This lid closes the hollow underside of a robot's inner arm between its two joints. With x from the shoulder axis towards the elbow axis at 325, the arm has a recess 2 mm deep from x 41 to 289. The recess narrows from half widths of about 58 to 50 mm, and its ends are cut by arcs of radius 59 round the shoulder and 51 round the elbow; its edges slope in by 0.35 mm. M3 threads lie at x 136 and 200, y ±36, and at x 263, y ±15.5. Two M8 stop bolts enter the arm at x 86, y ±29.6, their heads bearing on the lid, and a 5 mm gauge pin passes at x 267 on the centre line. Nothing may stand below the arm but screw heads. It lives indoors; plan for 1,000 yearly.

The recess is 2 mm deep, so 1.5 mm sheet lies half a millimetre inside the arm's underside. The lid carries nothing but the clamping of the two M8 heads, which press it flat on the casting. Aluminium 5052 does that, and needs no coating indoors.

Its outline runs 1 mm inside the recess all round. After the slope of the cast edge, 0.65 mm remains at the floor, enough for a casting that is not machined there. Six 3.4 mm holes take the M3 screws and two 9 mm holes the stop bolts, which also hold the shoulder end, so that end needs no small screws. A 6 mm hole lets the gauge pin through without guiding it. The odd outline, with arcs at both ends, costs a laser nothing extra.

The part in CadQuery (millimetres):

```python
"""Arm lid."""

import math
import cadquery as cq

INNER_LENGTH = 325
CLEAR = {3: 3.4, 4: 4.5, 5: 5.5, 6: 6.6, 8: 9}
SHEET = 1.5
LID_GAP = 0.6


def polar(radius, angle):
    return radius * math.cos(math.radians(angle)), radius * math.sin(math.radians(angle))


def both(*places):
    """Each place and its twin across the centre line."""
    return [(x, side * y) for x, y in places for side in (1, -1)]


ZERO_RELIEF = 6
ELBOW_ZERO_RADIUS = 58
ELBOW_ZERO = (INNER_LENGTH - ELBOW_ZERO_RADIUS, 0)
STOP_THREAD = 8
SHOULDER_STOP_RADIUS = 91
SHOULDER_STOP_ANGLE = 19
ELBOW_STOP_RADIUS = 64
ELBOW_BUFFER_ANGLE = 14
SHOULDER_STOPS = both(polar(SHOULDER_STOP_RADIUS, SHOULDER_STOP_ANGLE))
ELBOW_BUFFERS = [(INNER_LENGTH - x, y) for x, y in both(polar(ELBOW_STOP_RADIUS, ELBOW_BUFFER_ANGLE))]
ARM_HALF = 61.5
ARM_END_RADIUS = 52.5
ARM_WALL = 6
ARM_CELLS, ARM_BARRELS = [(44, 132), (140, 196), (204, 286)], (62, 54)  # between the cross ribs and the barrels round the two gears
ARM_LID_INSET = 3
ARM_LID_HOLES = both((136, 36), (200, 36)) + ELBOW_BUFFERS


def arm_strip(inset, x0, x1, corner, thick):
    """The arm's plan between two stations, set in from its sides and from the barrels, as a sheet."""
    slope = math.asin((ARM_HALF - ARM_END_RADIUS) / INNER_LENGTH)

    def side(x):
        return (ARM_HALF - inset - x * math.sin(slope)) / math.cos(slope)

    r0, r1 = (radius - ARM_WALL + inset for radius in ARM_BARRELS)
    y0 = math.sqrt(r0**2 - x0**2)
    y1 = math.sqrt(r1**2 - (INNER_LENGTH - x1) ** 2)
    return (
        cq.Workplane("XY")
        .moveTo(x0, -y0)
        .lineTo(x0, -side(x0))
        .lineTo(x1, -side(x1))
        .lineTo(x1, -y1)
        .threePointArc((INNER_LENGTH - r1, 0), (x1, y1))
        .lineTo(x1, side(x1))
        .lineTo(x0, side(x0))
        .lineTo(x0, y0)
        .threePointArc((r0, 0), (x0, -y0))
        .close()
        .extrude(thick)
        .edges("|Z")
        .fillet(corner)
    )


inset = ARM_LID_INSET + LID_GAP + 0.4

result = (
    arm_strip(inset, ARM_CELLS[0][0] - ARM_WALL + inset, ARM_CELLS[-1][1] + ARM_WALL - inset, 4, SHEET)
    .faces(">Z")
    .workplane(origin=(0, 0, 0))
    .pushPoints(ARM_LID_HOLES)
    .hole(CLEAR[3])
    .pushPoints(SHOULDER_STOPS)
    .hole(CLEAR[STOP_THREAD])
    .pushPoints([ELBOW_ZERO])
    .hole(ZERO_RELIEF)
)
```
